Two of these stiffen a removable steel plate, 160 mm wide and 20 thick, that carries a deck seam over a cart's battery bay. The plate is screwed down at points 590 mm apart along its length, on seats that leave 550 mm clear between them. A hard landing can put 18 kN on its middle. Measured from the plate's underside, the battery's cover and its screw heads begin 144 mm below. The yearly need is 200.

The plate alone is too weak: 18 kN over 590 mm bends it with 2.66 kN m, which is 249 MPa in a 160 x 20 section and over the yield of S235. Depth is the cheapest cure.

Each rib is a strip of 8 mm S235, laser-cut and welded on edge under the plate. At 80 deep, the pair brings the stress at the lower edge down to about 65 MPa and leaves 64 mm free above the battery's cover.

The length is 520, so each end stops 15 short of its seat and the plate still drops in from above. Near the seats there is little bending, so the lower corners are cut off by 40 x 40. That also lets the depth fade out instead of ending in a full-height step.

The part in OpenSCAD (millimetres):

```openscad
// Seam rib, drawn lying flat: its length runs along x and y points up. The plate's underside is at y = 40.

$fn = 96;

SEAM_Y = -530;
WHEELBASE = 1600;
DRIVE_Y = -WHEELBASE / 2;
WEB_T = 8;
CROSS_YS = [DRIVE_Y, SEAM_Y, -250, 530];
CROSS_W = 140;
BAY_L = CROSS_YS[3] - CROSS_YS[2] - CROSS_W;
SEAT_OUT = 45;
RIB_L = BAY_L - 2 * SEAT_OUT - 30;
RIB_H = 80;
CHAMFER = 40;

module rib() {
    linear_extrude(WEB_T)
        polygon([
            [-RIB_L / 2 + CHAMFER, -RIB_H / 2],
            [RIB_L / 2 - CHAMFER, -RIB_H / 2],
            [RIB_L / 2, -RIB_H / 2 + CHAMFER],
            [RIB_L / 2, RIB_H / 2],
            [-RIB_L / 2, RIB_H / 2],
            [-RIB_L / 2, -RIB_H / 2 + CHAMFER]
        ]);
}

rib();
```
